This upright shaft takes the drive from a bevel gear to a spur gear in a milling head. Heights count from the bevel's apex.

- 900 N m, 30 to 1,500 rpm, in oil mist.
- Spur gear: bore 65, from +63 to +137, with two opposite keys 18 × 11 × 70.
- Bevel gear: from -98 to -42, with 25 involute splines of module 2 below -56 and a 56 mm pilot bore in its top 10 mm. The pilot must centre it.
- Upper bearing: 6308 (40 × 90 × 23), lower face at +153, free to float in its housing.
- Lower bearings: two 7208 (40 × 80 × 18) from -142 to -106, with an M40x1.5 lock nut, 14 wide, under them. Spacer and shim fill the 8 mm up to the bevel gear.
- Both gears are already between their shelves when the shaft comes down through the upper 90 mm bore.
- Stay within 185 above and below the apex.
- Yearly need: 60.

Because the shaft is lowered through gears already in place, each working diameter from the collar down is smaller than the one above: 74 for the collar, 65 for the spur gear, 62, a 55.98 pilot, splines 54 over their tips, and 40 for the lower bearings. The collar passes the 90 bore and stops on the spur gear's hub. A circlip groove below that hub holds the gear up.

The torque's smallest section is the 44 mm neck behind the splines, where the hob runs out: 16 × 900,000 / (π × 44³) = 54 N/mm². Heat-treated 42CrMo4 leaves a margin for bending there.

The splines stand at full height for 19 mm. They see 36 kN / (25 × 3.5 × 19) = 22 N/mm² if all share the load. They need side play to assemble, so the ground pilot centres the bevel gear with 0.02 of play.

At the spur gear, two keyways 7 deep share 900 / 0.0325 = 27.7 kN. The shaft is turned, milled and hobbed, then its seats are ground between centres.

The model, in FreeCAD:

```python
"""Intermediate shaft. The origin is the bevel gear's apex."""

import math

import FreeCAD as App
import Part
from FreeCAD import Vector

PLAY = 0.04  # running and sliding fits, off the shaft; ground guides and pilots have half of it
SEAT = 0.012  # bearing seats k5, on the shaft
CENTRE_D = 6  # 60 degree centre holes, DIN 332
CENTRE_DEPTH = CENTRE_D / 2 / math.tan(math.radians(30))
B6308 = (40, 90, 23, 15, 8)  # bore, outside, width, ball, balls
NUT_M40 = (40, 1.5, 58, 14)  # thread, pitch, outside, width
SPUR_KEY = (18, 11, 70, 7, 4.4)  # DIN 6885: width, height, length, depth in shaft, in hub
GEAR_CLIP = (62, 2.65, 2.5, 6.3, 7.8, 3, 9)  # DIN 471: groove, its width, thickness, back, lug, plier hole, gap
BEARING_CLIP = (37.5, 1.85, 1.75, 4.4, 6, 2.5, 5.6)
SPLINE_MODULE = 2
BEVEL_SPLINES = 25
RUN_OUT_R, RUN_OUT_RAMP = 2.5, 10  # the neck in which the hob runs out
PRESSURE_ANGLE, BACKLASH = 20, 0.1  # each tooth is so much thinner
SHAFT_D, SHAFT_Z = 62, (-159, 182)
SPUR_SEAT_D = 65
SPUR_HUB_Z = (63, 137)
SHAFT_COLLAR_D, SHAFT_COLLAR_Z, ABUTMENT_D, SPUR_LEAD_Z = 74, 149, 50, (52, 55)
SHAFT_RELIEF_D, SHAFT_RELIEF_Z = 37.5, (-144, -140)
UPPER_BEARING_Z = 153
BEVEL_HUB_Z = (-98, -42)
BEVEL_SPLINE_Z = (BEVEL_HUB_Z[0] + 1, -68)
BEVEL_PILOT_D = 56
BEVEL_PILOT_Z = -51
ORIGIN, AXIS = Vector(0, 0, 0), Vector(0, 0, 1)


def polar(r, angle):
    return Vector(r * math.cos(angle), r * math.sin(angle), 0)


def span(pair):
    return pair[1] - pair[0]


def middle(pair):
    return (pair[0] + pair[1]) / 2


def spline_diameters(teeth):
    """The neck behind a shaft's splines, the bore of the hub, and the tips of the shaft."""
    return [SPLINE_MODULE * (teeth + more) for more in (-3, -1.5, 2)]


SPUR_KEYS = (0, 180)  # degrees


def turned(*corners):
    """Half the section of a round piece, as (diameter, height). A third number rounds that square corner, or chamfers it if negative."""
    points = [Vector(corner[0] / 2, 0, corner[1]) for corner in corners]
    edges, end = [], points[0]
    for corner, before, point, after in zip(corners[1:], points, points[1:], points[2:] + points[:1]):
        if len(corner) == 2:
            edges.append(Part.LineSegment(end, point).toShape())
            end = point
            continue
        size = abs(corner[2])
        back = (before - point).normalize() * size
        ahead = (after - point).normalize() * size
        edges.append(Part.LineSegment(end, point + back).toShape())
        end = point + ahead
        if corner[2] > 0:
            edges.append(Part.Arc(point + back, point + (back + ahead) * (1 - math.sqrt(0.5)), end).toShape())
        else:
            edges.append(Part.LineSegment(point + back, end).toShape())
    edges.append(Part.LineSegment(end, points[0]).toShape())
    return Part.Face(Part.Wire(edges))


def undercut(d, z, side=1):
    """The corners, from below, of a relief DIN 509 E 0.8 x 0.3 at the shoulder z of a ground seat, which lies above it (1) or below (-1)."""
    return [(d - 0.6, z, 0.8), (d - 0.6, z + 1.4 * side), (d, z + 2.5 * side)][::side]


def clip_groove(d, clip, z):
    """The corners of the groove for a circlip or an O-ring, from z upward."""
    groove_d, width = clip[:2]
    return (d, z), (groove_d, z), (groove_d, z + width), (d, z + width)


def key_seat(key, shaft_d, z):
    """The floor of a closed keyway on the +x side of a shaft."""
    x, r, end = shaft_d / 2 - key[3], key[0] / 2, key[2] / 2
    a, b = Vector(x, -r, z - end + r), Vector(x, -r, z + end - r)
    c, d = Vector(x, r, z + end - r), Vector(x, r, z - end + r)
    return Part.Face(Part.Wire([
        Part.LineSegment(a, b).toShape(),
        Part.Arc(b, Vector(x, 0, z + end), c).toShape(),
        Part.LineSegment(c, d).toShape(),
        Part.Arc(d, Vector(x, 0, z - end), a).toShape(),
    ]))


def half_tooth(r, module, teeth, backlash, pressure=PRESSURE_ANGLE):
    """Half the angle that an involute tooth takes up at radius r."""
    pitch_r, pressure = module * teeth / 2, math.radians(pressure)
    roll = math.acos(min(1, pitch_r * math.cos(pressure) / r))
    return (math.pi * module / 2 - backlash) / (2 * pitch_r) + math.tan(pressure) - pressure - math.tan(roll) + roll


def tangent_arc(start, tangent, end):
    """An arc that leaves start along the unit vector tangent."""
    chord = end - start
    length = chord.Length
    bisector = tangent + chord * (1 / length)
    return Part.Arc(start, start + bisector * (length / bisector.dot(bisector)), end).toShape()


def hobbed_gaps(module, teeth):
    """All tooth gaps of a spur gear or a splined shaft, with rounded roots; a tooth stands on +x."""
    pitch_r = module * teeth / 2
    flank = [polar(r, math.pi / teeth - half_tooth(r, module, teeth, BACKLASH)) for r in (pitch_r + 1.1 * module, pitch_r, pitch_r - 0.95 * module)]
    root_end = Vector(pitch_r - 1.25 * module, 0.15 * module, 0)
    side = Part.Arc(*flank).toShape()
    root = tangent_arc(flank[2], side.tangentAt(side.LastParameter), root_end)
    tip_line, root_line = [Part.LineSegment(end, Vector(end.x, -end.y, 0)).toShape() for end in (flank[0], root_end)]
    other_side, other_root = [edge.mirror(ORIGIN, Vector(0, 1, 0)) for edge in (side, root)]
    gap = Part.Face(Part.Wire([side, root, root_line, other_root, other_side, tip_line]))
    return [gap.rotated(ORIGIN, AXIS, (k + 0.5) * 360 / teeth) for k in range(teeth)]


def intermediate_shaft_blank():
    (bottom, top), nut_d, journal, pilot_d = SHAFT_Z, NUT_M40[0], B6308[0] + SEAT, BEVEL_PILOT_D - PLAY / 2
    groove_z, (neck_d, _, spline_d) = SPUR_HUB_Z[0] - GEAR_CLIP[1], spline_diameters(BEVEL_SPLINES)
    section = turned((0, bottom + CENTRE_DEPTH), (CENTRE_D, bottom), (nut_d, bottom, -1.5),
                     (nut_d, SHAFT_RELIEF_Z[0]), (SHAFT_RELIEF_D, SHAFT_RELIEF_Z[0]), (SHAFT_RELIEF_D, SHAFT_RELIEF_Z[1]),  # thread and its relief
                     (journal, SHAFT_RELIEF_Z[1]), *undercut(journal, BEVEL_SPLINE_Z[0], -1),  # seat of the lower pair
                     (spline_d, BEVEL_SPLINE_Z[0], -1), (spline_d, BEVEL_SPLINE_Z[1] - RUN_OUT_RAMP), (neck_d, BEVEL_SPLINE_Z[1]), (neck_d, BEVEL_PILOT_Z, RUN_OUT_R),
                     (pilot_d, BEVEL_PILOT_Z, -0.5), *undercut(pilot_d, BEVEL_HUB_Z[1], -1), (SHAFT_D, BEVEL_HUB_Z[1]),  # pilot of the bevel gear
                     (SHAFT_D, SPUR_LEAD_Z[0]), (SPUR_SEAT_D, SPUR_LEAD_Z[1]), *clip_groove(SPUR_SEAT_D, GEAR_CLIP, groove_z), *undercut(SPUR_SEAT_D, SPUR_HUB_Z[1], -1),
                     (SHAFT_COLLAR_D, SPUR_HUB_Z[1]), (SHAFT_COLLAR_D, SHAFT_COLLAR_Z, -1), (ABUTMENT_D, SHAFT_COLLAR_Z), (ABUTMENT_D, UPPER_BEARING_Z),
                     *undercut(journal, UPPER_BEARING_Z), *clip_groove(journal, BEARING_CLIP, UPPER_BEARING_Z + B6308[2]),  # seat of the upper bearing
                     (journal, top, -1), (CENTRE_D, top), (0, top - CENTRE_DEPTH))
    return section.revolve(ORIGIN, AXIS, 360)


shaft = intermediate_shaft_blank()
keyway = key_seat(SPUR_KEY, SPUR_SEAT_D, middle(SPUR_HUB_Z)).extrude(Vector(SPUR_KEY[1], 0, 0))
shaft = shaft.cut([keyway.rotated(ORIGIN, AXIS, angle) for angle in SPUR_KEYS])
gaps = [gap.translated(Vector(0, 0, BEVEL_SPLINE_Z[0])).extrude(Vector(0, 0, span(BEVEL_SPLINE_Z)))
        for gap in hobbed_gaps(SPLINE_MODULE, BEVEL_SPLINES)]
shaft = shaft.cut(gaps)

result = shaft.removeSplitter()
Part.show(result)
```
